A track sprocket's shaft comes out through a hull wall, and its bearing must stand inside the sprocket. Distances are outward from the wall's outer face.

- Bearing: sealed 6205, 25 × 52 × 15 mm, its middle at 49.5 mm, retained by a 52 × 2 mm DIN 472 circlip.
- Load: 3.8 kN radial at the bearing.
- The 3 mm wall has a 70.8 mm hole. Behind it is an 8 mm plate with a 70 H7 bore and four M6 threads on a 98 mm circle. A gearbox pilot fills the bore's inner 2.5 mm.
- Four 13 mm screw heads, 8 mm high, stand on the wall on an 85 mm circle, midway between the threads.
- A 32 mm shaft collar turns inside.
- The sprocket's 68 mm bore turns round it from 33.5 to 64 mm. Rotating screw heads begin at 25.5 mm.
- Mud and spray; 120 a year.

The bearing's load acts as 3.8 kN × 49.5 mm = 188 Nm at the wall, so this is a short, stiff cantilever. It is turned from 6061 aluminium. The 64 mm boss with its 45 mm bore has a section modulus of about 19,400 mm³. Its root is at the flange's face, 10 mm out, where the moment is 3.8 kN × 39.5 mm = 150 Nm, which gives 7.7 MPa.

The boss leaves 2 mm all round inside the sprocket and ends at 62 mm. A 2 mm fillet joins it to a flange 112 mm across and 10 mm thick. Flange and M6 heads together stand 16 mm high, well short of the rotating screws.

A 69.96 mm pilot reaches 7 mm in: through the wall and 4 mm into the bored plate, without meeting the gearbox. The plate's bore, not the wall's cut hole, centres the bearing.

The seat is 51.98 mm with a shoulder behind the outer ring and a circlip groove in front. Four 14.5 mm holes in the flange clear the gearbox's screw heads, so the flange sits flat on the wall.

CAD program (CadQuery, mm):

```python
"""Bearing housing. Z = 0 bears on the wall, and the pilot reaches into the drive plate. The large holes clear the heads of the reducer's screws."""

import math
import cadquery as cq

CLEAR = {3: 3.4, 4: 4.5, 5: 5.5, 6: 6.6, 8: 9, 10: 11, 12: 12.5}  # clearance hole of each thread
hull_half = 233
reducer_pilot_d = 70
reducer_pcd = 85
pilot_fit = reducer_pilot_d - 0.04
housing_pilot_l = 7
wall_bearing, wall_bearing_x = (25, 52, 15, 33.6), 275  # its housing reaches into the sprocket, so that it stands under the track
housing_d, housing_t, housing_boss_d, housing_l, housing_bore, housing_fillet = 112, 10, 64, 62, 45, 2
housing_pcd, head_clear_d = 98, 14.5
clip_groove_d = 55
clip_groove_w = 2.15


def half_section(points):
    """The section of a turned piece from (diameter, z); a third number chamfers that corner."""
    spots, corners = [cq.Vector(p[0] / 2, p[1]) for p in points], []
    for k, (spot, p) in enumerate(zip(spots, points)):
        neighbours = (spots[k - 1], spots[(k + 1) % len(spots)])
        corners += [spot + (n - spot).normalized() * p[2] for n in neighbours] if len(p) > 2 else [spot]
    return cq.Workplane("XZ").polyline(corners).close()


def ring(count, r, start=0):
    return [(r * math.cos(a), r * math.sin(a)) for a in (math.radians(start + 360 * k / count) for k in range(count))]


reducer_holes = ring(4, reducer_pcd / 2, 45)
housing_holes = ring(4, housing_pcd / 2)

seat, floor = wall_bearing[1] - 0.02, wall_bearing_x - hull_half
clip = floor + wall_bearing[2]
housing = half_section([(housing_bore, -housing_pilot_l), (pilot_fit, -housing_pilot_l, 0.8), (pilot_fit, 0), (housing_d, 0, 0.5), (housing_d, housing_t, 0.5),
                        (housing_boss_d, housing_t), (housing_boss_d, housing_l, 1), (seat, housing_l, 0.8), (seat, clip + clip_groove_w), (clip_groove_d, clip + clip_groove_w),
                        (clip_groove_d, clip), (seat, clip), (seat, floor), (housing_bore, floor)]).revolve(360, (0, 0), (0, 1))

boss_r = housing_boss_d / 2 + 1
boss_foot = cq.selectors.BoxSelector((-boss_r, -boss_r, housing_t - 0.1), (boss_r, boss_r, housing_t + 0.1), boundingbox=True)
housing = housing.edges(boss_foot).fillet(housing_fillet)

housing = (
    housing.copyWorkplane(cq.Workplane("XY", origin=(0, 0, housing_t)))
    .pushPoints(housing_holes)
    .hole(CLEAR[6])
    .pushPoints(reducer_holes)
    .hole(head_clear_d)
)

result = housing
```
